- Job: the straight middle of a robot's forearm, between a cone at the elbow end and the wrist's drum. The hand's cable runs inside.
- Ends: the shoulders of cone and drum stand 213 mm apart. Each has a round spigot, 53.8 mm diameter and 30 mm long, with four M4 threads at right angles, 15 mm from the shoulder. The joints are also bonded.
- The wrist must not turn against the cone: roll torque peaks at 54 N m.
- Bending: 60 N m at the cone, with 5 kg in the gripper.
- The drum beside it is 62 mm high; the tube should not stand out beyond it by more than 5 mm.
- Knocks against seats, rain, hosing.
- Quantity: 60 a year.

A constant section with a bore calls for an extrusion. Sixty pieces of 213 mm are only 13 m a year, so one press run lasts for years, and each piece then needs a saw cut, a boring cut in each end and eight holes. 6063-T6 extrudes well and anodises cleanly.

Outside it is an octagon, 60 mm across flats; inside, a round bore, extruded at 53.5 mm and bored to 54 mm at both ends, 31 mm deep. The flats give the button heads a level seat, and the bored ends leave 0.1 mm all round the spigots for epoxy. A bore extruded straight to 54 mm wouldn't keep that gap: at this size it can be 0.4 mm under, and at 53.6 mm it won't go over a 53.8 mm spigot. Extruded at 53.5 mm, it is 53.9 mm at most, which still leaves the boring cut some metal to take. At the flats the wall is 3.25 mm, and 3 mm in the bored ends; it is thicker at the corners.

With the screw holes taken off, the bored end has about 270,000 mm⁴. At the corners, 32.5 mm out, 60 N m gives 7 MPa. Strength is ample; the wall is there for knocks and stiffness. Glue carries the torque, and the screws back it up.

The model, in CadQuery:

```python
"""Forearm tube. z runs along it toward the wrist, from the seat of the roll joint behind the cone: the cone's shoulder is at z = 50, the drum's at z = 263."""

import math
import cadquery as cq

CLEAR = {3: 3.4, 4: 4.5, 5: 5.5, 6: 6.6, 8: 9, 10: 11}
FOREARM = 648
ROLL_SEAT = 195
CONE_END = 50
TUBE_AF = 60
TUBE_BORE, BORED_L = 54, 31  # both ends are bored for the spigots, 1 deeper than these reach
EXTRUDED_BORE = 53.5  # up to 0.4 over or under
TUBE_SCREW = 15
DRUM_REAR = -190

FOREARM_END = FOREARM + DRUM_REAR - ROLL_SEAT

forearm = (
    cq.Workplane("XY", origin=(0, 0, CONE_END))
    .transformed(rotate=(0, 0, 22.5))
    .polygon(8, TUBE_AF / math.cos(math.radians(22.5)))
    .extrude(FOREARM_END - CONE_END)
    .edges("|Z")
    .fillet(1)
    .faces(">Z")
    .workplane()
    .hole(EXTRUDED_BORE)
    .faces(">Z")
    .workplane()
    .hole(TUBE_BORE, BORED_L)
    .faces("<Z")
    .workplane()
    .hole(TUBE_BORE, BORED_L)
)

for plane in ("YZ", "XZ"):
    screws = (
        cq.Workplane(plane)
        .pushPoints([(0, CONE_END + TUBE_SCREW), (0, FOREARM_END - TUBE_SCREW)])
        .circle(CLEAR[4] / 2)
        .extrude(TUBE_AF, both=True)
    )
    forearm = forearm.cut(screws)

result = forearm
```
